- Service hatch in the right side cover of a treatment unit; behind it lies the motor of the shield doors.
- Datum: lower front corner of the opening in the side cover.
- Opening: 230 mm long, 588 mm high, corners rounded by 10 mm.
- The cover is 4 mm thick and doubly curved, and leans in by about 150 mm from the opening's top to its bottom. The hatch must continue its surface.
- Two magnetic catches on the cover, at the middle of the upper and lower edges, hold steel discs 16 mm inside the edge.
- A finger cup, glued on from behind, opens 135 × 60 mm: from 48 to 183 mm along and 463 to 523 mm up.
- Opened by hand, without tools, with up to 100 N on the cup.
- 40 a year.

To continue the cover's surface, the hatch is made the same way: 4 mm ABS, thermoformed over the same curvature, routed and painted.

It measures 222 × 580 mm, which leaves an even 4 mm gap all round the opening. Its corners can stay square; they still clear the opening's 10 mm radii by about 1.5 mm.

A window of 135 × 60 mm with 7 mm corners is routed near the top for the finger cup. The pull then acts close to the upper catch, which lets go first, and the hatch tips out.

The skin has no ribs or flanges. It weighs only about 0.22 × 0.58 m × 4 mm × 1.05 g/cm³ = 0.5 kg, and the plain inside leaves clear room for gluing on the cup and the two steel discs.

As drawn, nothing backs the long edges. Both catches lie on the hatch's upright middle line and their discs are only 16 mm across, so a push on a long edge, 111 mm out, swings the hatch inward at 8 / (111 − 8) = 8% of the catches' joint pull. Before the cover is made, its designer must therefore add four stops, glued on from behind: two at each long edge, about 150 and 440 mm up, each 30 mm long and reaching 14 mm into the opening, so that 10 mm lies behind the hatch. Their faces stand 0.5 mm back from the hatch's inside, so that the discs still seat on the catches. The hatch needs no change for them: its inside is plain along both long edges, and the cup's window keeps 43 mm away.

CAD program (FreeCAD, mm):

```python
"""Hatch right, drawn in the machine's frame: x outward from its middle, y to the rear, z up from the floor.

The brief's datum lies at x = 877, y = -18, z = 112.
"""

import FreeCAD as App
import Part
from FreeCAD import Vector

WALL = 4
SEAM = 4  # gap between two covers
HALF_WIDTH = 1060
HATCH_Y, HATCH_Z = (-18, 212), (112, 700)
GRIP_Y, GRIP_Z = (30, 165), (575, 635)


def steps(a, b, n):
    """n even values from a to b."""
    return [a + (b - a) * k / (n - 1) for k in range(n)]


def block(x, y, z):
    """A box from its three spans."""
    return Part.makeBox(x[1] - x[0], y[1] - y[0], z[1] - z[0], Vector(x[0], y[0], z[0]))


def grown(span, by):
    return span[0] - by, span[1] + by


def normal_of(point, u, v, out):
    n = (point(u + 0.5, v) - point(u - 0.5, v)).cross(point(u, v + 0.5) - point(u, v - 0.5))
    n.normalize()
    return n if n.dot(out) > 0 else n * -1


def behind(point, us, vs, out, wall, depth=2600):
    """All that lies behind the sculpted face point(u, v), which looks toward out, and is set back by wall."""
    grid = [[point(u, v) - normal_of(point, u, v, out) * wall for u in steps(*us, 11)] for v in steps(*vs, 11)]
    surface = Part.BSplineSurface()
    surface.approximate(Points=grid, DegMin=3, DegMax=5, Tolerance=0.005)
    return surface.toShape().extrude(out * -depth)


def flank(y, z):
    u, v = y - 200, z - 865
    return Vector(HALF_WIDTH - u * u / 3200 - v * v / 3760 * (1 - u / 4500) - u * v / 16000, y, z)


def side_hull(wall):
    return behind(flank, (-160, 1130), (-90, 1890), Vector(1, 0, 0), wall)


def shell_of(hull, keep, *cuts, wall=WALL):
    """A formed cover: the hull less its inside, trimmed to keep, less what is routed out."""
    cover = hull(0).common(keep).cut(hull(wall))
    for cut in cuts:
        cover = cover.cut(cut)
    return cover


TRIM_R = 7  # left by the router in the corners of a cut-out
grip = block((700, 1100), GRIP_Y, GRIP_Z)
grip = grip.makeFillet(TRIM_R, [e for e in grip.Edges if e.BoundBox.XLength > 300])

keep = block((700, 1100), grown(HATCH_Y, -SEAM), grown(HATCH_Z, -SEAM))

result = shell_of(side_hull, keep, grip)
Part.show(result)
```
